- Job: join two parallel flexure leaves into one rigid rocker, and set the distance between them. The rocker guides a pusher in a straight line.
- Datum: the pivot's middle, in the middle plane of the first leaf.
- Both leaves are 2.0 mm wide and 0.181 mm thick. Their stiff parts begin 0.2 mm outward from the pivot.
- The flexures are polyimide, 0.021 mm thick and 0.4 mm long. Keep the pivot's bending strain under 1.5%.
- The pusher drives the second leaf 0.29 mm to each side of the middle, at 330 Hz.
- The leaves' middle planes may be at most 0.85 mm apart.
- Low moving mass matters. The parts are stacked on dowels and pressed.
- 80 a year.

Thickness is the size that counts here, because it sets the rocker's lever. A core of 0.5 mm puts the leaves' middle planes 0.5 + 0.181 = 0.68 mm apart, inside the limit.

The rocker then swings asin(0.29 / 0.68) = 25° each way. The pivot's film strains by 0.0105 × 0.44 / 0.4 = 1.2%. A 0.3 mm core would swing 37° and strain it by 1.7%, over the limit.

I make the core from carbon sheet, laser-cut in a card that shares the leaves' dowels. The sheet's thickness sets the lever, so no fold or fixture has to.

In plan it is 0.45 × 2.0 mm, starting where the stiff parts begin. That gives 0.9 mm² of glue on each face and keeps the rocker short.

The part in CadQuery (millimetres):

```python
"""Guide core. x = 0 is the pivot's middle. z = 0 is a face of the core itself: in place, its nearer face lies 0.09 mm from the first leaf's middle plane."""

import cadquery as cq

CHEEK = 0.45  # length of a rocker
WIDTH = 2.0
PIVOT = 0.4

thickness = 0.5

result = (
    cq.Workplane("XY")
    .box(CHEEK, WIDTH, thickness, centered=(False, True, False))
    .translate((PIVOT / 2, 0, 0))
)
```
